This frame ties together a six-armed delivery drone; 3,000 a year, dry air, 0 to 40 °C. From the centre of the body's seam (mm, y aft, z up) it carries: six arm brackets 60° apart, at z 2.6, with screws 66 and 76.5 out and 12.4 either side; the main board at (±26, ±15) and nose board at (±19, -82) and (0, -101), z 5; the flight controller at (0, ±26.5), z 17.6; a battery socket at (±16, -52), z -5; two leg drives at (±43, 5.2 and 30.8), z -23, with the shell's 1.5 mm floor between, and with tops that rise to z -3.4 at x ±31.6 to ±51, y 10.1 to 25.9; and the cover's 4.3 mm bosses, at radius 64 (35, 145, 210, 330°), where the screws come up through the shell, and at (±17, 94), where their heads must lie within the deck, above the battery. A battery 47 wide slides in from the rear with its top at z -5.4, held by an 18 wide bolt that rises at y 104, and each arm lifts with up to 9 N, 261 from the centre. Cable ties hold each arm's leads at radius 75, and an aerial's lead at radius 52 at 0 and 180°.

So many seats at different heights suit one moulding. Glass-filled nylon is stiff, and takes thread-forming screws without inserts.

A 1.6 mm deck spans the body. Along each arm four ribs, 2.2 mm thick and 6 mm high, run inward to meet the next arm's. At the inner bracket screws the moment is 9 N x 195 mm = 1.76 N m; deck and ribs have about 110 mm3 there, so they see roughly 16 MPa.

Two walls under the deck guide the battery with 0.4 mm a side, and a window takes its bolt. Bosses reach down to the shell's floor, above the leg drives' flanges, with ribs tying them to those walls.

Six cups receive the cover's bosses. One is round and one slotted, and these two locate it; the other four are 5.2 mm wide, so that scatter in the spacing doesn't jam it. Rib roots are rounded where they carry load.

The model, in build123d:

```python
"""Chassis."""

import math
from build123d import *

DRAFT = 0.7
WALL = 1.5
ROOT_R = 0.8  # in inside corners
PILOT = 1.8
BOSS = 4.6
BIG_PILOT = 2.3
BIG_BOSS = 6.2
BROW_ROWS = [(0, 35, 118, 42, 70, 84, 33, 110), (13, 34, 115, 41, 68, 81, 31, 106)]
HULL_ROWS = [BROW_ROWS[0], (-11, 33, 111, 40, 68, 80, 32, 109), (-23, 20, 96, 36, 58, 70, 22, 98)]
BELLY = HULL_ROWS[-1][0]
SIDE_SCREW_R, SIDE_SCREW_ANGLES = 64, (35, 145, 210, 330)  # the driver passes behind the legs' pivots
TAIL_SCREWS, TAIL_SEAT = [(-17, 94), (17, 94)], -2.6
CUP_D = 7.6
CUP_BORE = 5.2
CUP_CLEAR = 3
CUP_HEAD_ROOM = 5.1
DECK_LOW, DECK_TOP, DECK_FLAT, RIB, RIM_ANGLES = -5, -3.4, 68, 1.4, (30, 150, 210, 330)
SPOKE_END, SPOKE_HALF, TIE_R, LEAD_TIE_R = 80, 15, 75, 52
SPOKE_RIBS, SPOKE_RIB_T, RIB_TOP = (8.2, 13.4), 2.2, 2.6
BAY_HALF, BAY_LOW = 23.9, -27
BOARD_Z = 5
BOARD_T = 1.6
BOARD_SCREWS = [(x, y) for x in (-26, 26) for y in (-15, 15)]
HEADER_SOCKET = 8.5
HEADER_BASE = 2.5
CONTROLLER_SCREWS = [(0, -26.5), (0, 26.5)]
CONTROLLER_Z = BOARD_Z + BOARD_T + HEADER_SOCKET + HEADER_BASE
NOSE_BOARD_Y = -91.5
NOSE_BOARD_SCREWS = [(-19, 9.5), (19, 9.5), (0, -9.5)]
PACK_FRONT = -44
SOCKET_SCREWS = [(-16, -52), (16, -52)]
LATCH_FACE = 104
LATCH_HALF = 9
ARMS = 6
AERIAL_ARMS = (1, 4)
HINGE_R = 92
BRACKET_SCREWS = [(x, y) for x in (-26, -15.5) for y in (-12.4, 12.4)]  # from the hinge
LEG_X = 52
LEG_Y = 18
SCREW_X = -9
CASE_BACK = -20.4
CASE_HALF = 7.9
FLANGE_SCREW_Y = 12.8


def polar(radius, angle):
    return radius * math.cos(math.radians(angle)), radius * math.sin(math.radians(angle))


def oblong(x0, x1, y0, y1, radius=0):
    """The corners of a rectangle."""
    return [(x0, y0, radius), (x1, y0, radius), (x1, y1, radius), (x0, y1, radius)]


def outline(corners, inset=0):
    """A closed wire through corners (x, y) or (x, y, radius), moved inward by inset."""
    points = [Vector(c[0], c[1]) for c in corners]
    if sum(a.cross(b).Z for a, b in zip(points, points[1:] + points[:1])) < 0:
        points, corners = points[::-1], corners[::-1]
    turns = []
    for k, point in enumerate(points):
        come, go = (point - points[k - 1]).normalized(), (points[(k + 1) % len(points)] - point).normalized()
        turn = math.atan2(come.cross(go).Z, come.dot(go))
        inward = Vector(-come.Y - go.Y, come.X + go.X).normalized()
        point += inward * inset / math.cos(turn / 2)
        if len(corners[k]) < 3 or not corners[k][2]:
            turns.append([point])
            continue
        way = math.copysign(1, turn)
        radius = max(corners[k][2] - way * inset, 0.2)
        run = radius * math.tan(abs(turn) / 2)
        turns.append([point - come * run, point + inward * way * radius * (1 / math.cos(turn / 2) - 1), point + go * run])
    edges = []
    for here, there in zip(turns, turns[1:] + turns[:1]):
        edges += [Edge.make_three_point_arc(*here)] if len(here) == 3 else []
        edges.append(Edge.make_line(here[-1], there[0]))
    return Wire(edges)


def lofted(sections, plane=Plane.XY, ruled=True):
    """A solid through (height, wire) sections above a plane."""
    return Solid.make_loft([wire.moved(plane.offset(height).location) for height, wire in sections], ruled)


def drafted(corners, start, end, plane=Plane.XY, draft=DRAFT):
    """An extrusion that narrows from start to end."""
    return lofted([(start, outline(corners)), (end, outline(corners, abs(end - start) * math.tan(math.radians(draft))))], plane)


def prism(corners, start, end, plane=Plane.XY):
    return Solid.extrude(Face(outline(corners)).moved(plane.offset(start).location), plane.z_dir * (end - start))


def peg(d, start, end, at=(0, 0), plane=Plane.XY, draft=DRAFT):
    """A boss or a cored hole: d across at start, narrowing toward end."""
    base = Plane(plane.from_local_coords((*at, start)), x_dir=plane.x_dir, z_dir=plane.z_dir * (end - start))
    length = abs(end - start)
    return Solid.make_cone(d / 2, d / 2 - length * math.tan(math.radians(draft)), length, base) if draft else Solid.make_cylinder(d / 2, length, base)


def rod(d, start, end, at=(0, 0), plane=Plane.XY):
    return peg(d, start, end, at, plane, 0)


def turned(profile, plane=Plane.XY):
    """A profile (radius, height[, corner radius]) revolved about the plane's normal."""
    with BuildPart() as body:
        with BuildSketch(Plane.XZ):
            add(Face(outline(profile)))
        revolve(axis=Axis.Z)
    return body.part.moved(plane.location)


def flank(half, height, draft):
    """One side of a rib or boss, from inside the wall that it stands on, round its root, to its top."""
    sunk, radius = -0.02, min(ROOT_R, 0.9 * half)  # thin ribs take less, or the wall sinks behind them
    return [(half + radius + 0.1, -0.3), (half + radius + 0.1, sunk), (half, sunk, radius), (half - height * math.tan(math.radians(draft)), height)]


def rooted_rib(a, b, start, end, thick=RIB):
    """A rib with a radius along each side of its root."""
    run, up, side = Vector(*b) - Vector(*a), Vector(0, 0, end - start), flank(thick / 2, abs(end - start), 0.55)
    return prism(side + [(-x, *rest) for x, *rest in side[::-1]], 0, run.length, Plane((*a, start), x_dir=up.cross(run), z_dir=run))


def rooted_boss(d, start, end, at=(0, 0), draft=DRAFT):
    """A boss with a radius round its root."""
    height = abs(end - start)
    return turned([(0, -0.3), *flank(d / 2, height, draft), (0, height)], Plane((*at, start), x_dir=(1, 0, 0), z_dir=(0, 0, end - start)))


def round_the_body(feature):
    return [feature.rotate(Axis.Z, 360 / ARMS * k) for k in range(ARMS)]


CUT = Mode.SUBTRACT
SIDES = (1, -1)
SIDE_SCREWS = [polar(SIDE_SCREW_R, angle) for angle in SIDE_SCREW_ANGLES]
RETRACT_SCREWS = [(s * (LEG_X + SCREW_X), LEG_Y + t * FLANGE_SCREW_Y) for s in SIDES for t in SIDES]
DECK_TONGUES = [oblong(-22.5, 22.5, -105, 0, 3), oblong(-26, 26, 0, LATCH_FACE + 3.4, 3)]
DECK_WINDOWS = [oblong(-11, 11, -81, -63, 3), oblong(-19.5, 19.5, -98, -85.5, 2), oblong(-LATCH_HALF - 0.5, LATCH_HALF + 0.5, LATCH_FACE - 3.6, LATCH_FACE + 0.6),
                *([(0, s * 34, 2), (9, s * 50, 2), (-9, s * 50, 2)] for s in SIDES),
                *([(s * 53.5, 15.5, 1), (s * 62, 15.5, 1), (s * 62, 20, 1), (s * 58, 27, 1), (s * 53.5, 27, 1)] for s in SIDES),
                *([(s * 33, -19, 2), (s * 57, -16, 2), (s * 42.4, -41.4, 2)] for s in SIDES)]
BRACKET_SEATS = [(HINGE_R + x, y) for x, y in BRACKET_SCREWS]


def retract_windows(start, end, grow=0):
    play = 0.3 + grow
    inner, outer, wide = LEG_X + CASE_BACK - play, LEG_X - 1 + play, CASE_HALF + play
    return [drafted(oblong(s * inner, s * outer, LEG_Y - wide, LEG_Y + wide, 0.4 + grow), start, end) for s in SIDES]


def boss_coring():
    return [peg(3.2, RIB_TOP, BELLY + 13, at) for at in RETRACT_SCREWS]


def deck_pockets():
    """In the underside: for the tops of the leg drives, for the heads of the tail screws, and in the controller's pillars."""
    return retract_windows(DECK_LOW, DECK_TOP + 0.3) + [rod(CUP_HEAD_ROOM, DECK_LOW, TAIL_SEAT, at) for at in TAIL_SCREWS] + [peg(2.6, DECK_LOW, CONTROLLER_Z - 9, at) for at in CONTROLLER_SCREWS]


def spoke():
    """Four ribs that carry one arm's thrust; they meet the next arm's, and two cross ribs tie the meeting points."""
    inner = SPOKE_RIBS[0]
    with BuildPart() as ribs:
        for y in SPOKE_RIBS:
            x = y / math.tan(math.pi / ARMS)
            add([rooted_rib((x, s * y), (SPOKE_END - 2.6, s * y), DECK_TOP, RIB_TOP, SPOKE_RIB_T) for s in SIDES])
            add([rooted_rib((x, -y), (x, y), DECK_TOP, RIB_TOP, SPOKE_RIB_T), peg(3, DECK_TOP, RIB_TOP, (x, y))])
        add([drafted(oblong(x - 2.3, x + 2.3, math.copysign(inner, y), y + math.copysign(2.3, y)), DECK_TOP, RIB_TOP) for x, y in BRACKET_SEATS])
    return ribs.part


def cover_cups():
    """A round cup at (-55.4, -32) and a slotted one across from it locate the cover; the other four leave its bosses free."""
    *rear, left, (x, y) = SIDE_SCREWS
    slot = drafted(oblong(x - CUP_BORE / 2, x + CUP_BORE / 2, y - BOSS / 2, y + BOSS / 2, 2.1), 0, DECK_TOP)
    return [peg(BOSS, 0, DECK_TOP, left), slot, *(peg(CUP_BORE, 0, DECK_TOP, at) for at in rear), *(peg(CUP_BORE, 0, TAIL_SEAT + 1.6, at) for at in TAIL_SCREWS)]


board_bosses = BOARD_SCREWS + [(x, NOSE_BOARD_Y + y) for x, y in NOSE_BOARD_SCREWS]
rim = rooted_rib((DECK_FLAT - 1.2, -23), (DECK_FLAT - 1.2, 23), DECK_TOP, 0)
above = [*round_the_body(spoke()), *(rim.rotate(Axis.Z, a) for a in RIM_ANGLES), *retract_windows(DECK_TOP, DECK_TOP + 1.8, WALL)]
above += [rooted_rib((s * x, a), (s * x, b), DECK_TOP, 0) for s in SIDES for x, a, b in ((21.4, -102, -64), (24.6, 69.4, 104))]
above += [rooted_boss(BOSS, DECK_TOP, BOARD_Z, at) for at in board_bosses] + [rooted_boss(BIG_BOSS + 0.6, DECK_TOP, RIB_TOP, at) for at in SOCKET_SCREWS + RETRACT_SCREWS]
above += [peg(CUP_D, DECK_TOP, 0, at) for at in SIDE_SCREWS + TAIL_SCREWS]
above += [peg(BOSS, CONTROLLER_Z, DECK_TOP, at, draft=-0.55) for at in CONTROLLER_SCREWS]  # pillars, through the main board to the flight controller
below = [rooted_rib((s * (BAY_HALF + 0.9), PACK_FRONT), (s * (BAY_HALF + 0.9), 100), DECK_LOW, BAY_LOW, 1.8) for s in SIDES]  # the battery's bay
for x, y in RETRACT_SCREWS:
    below += [rooted_boss(BIG_BOSS, DECK_LOW, BELLY + WALL, (x, y)), rooted_rib((math.copysign(BAY_HALF + 0.9, x), y), (x, y), DECK_LOW, BELLY + 5, 1.6)]
holes = [hole for at in BRACKET_SEATS for hole in round_the_body(rod(PILOT, DECK_LOW, RIB_TOP, at))] + [rod(PILOT, DECK_LOW, BOARD_Z, at) for at in SOCKET_SCREWS]
holes += [rod(PILOT, DECK_TOP, BOARD_Z, at) for at in board_bosses] + [peg(BIG_PILOT + 0.08, BELLY, BELLY + 11.5, at, draft=0.55) for at in RETRACT_SCREWS]
holes += [rod(CUP_CLEAR, DECK_LOW, 0, at) for at in SIDE_SCREWS + TAIL_SCREWS] + [rod(PILOT, CONTROLLER_Z, CONTROLLER_Z - 7, at) for at in CONTROLLER_SCREWS]
with BuildPart() as chassis:
    with BuildSketch(Plane.XY.offset(DECK_LOW)) as deck:
        RegularPolygon(DECK_FLAT, ARMS, major_radius=False)
        with PolarLocations(SPOKE_END - 15, ARMS):
            RectangleRounded(30, 2 * SPOKE_HALF, 1)
        add([Face(outline(tongue)) for tongue in DECK_TONGUES])
        Circle(11.5, mode=CUT)
        for radius, count, apart in ((TIE_R, ARMS, 6), (LEAD_TIE_R, len(AERIAL_ARMS), 4)):
            with PolarLocations(radius, count), GridLocations(0, apart, 1, 2):
                RectangleRounded(3.4, 1.6, 0.5, mode=CUT)  # for cable ties
        add([Face(outline(window)) for window in DECK_WINDOWS], mode=CUT)
    extrude(amount=DECK_TOP - DECK_LOW)
    add(above + below)
    extrude(deck.sketch, amount=-BAY_LOW, both=True, mode=Mode.INTERSECT)  # the roots end at the deck's edge
    add(holes + cover_cups() + boss_coring() + deck_pockets(), mode=CUT)

result = chassis.part
```
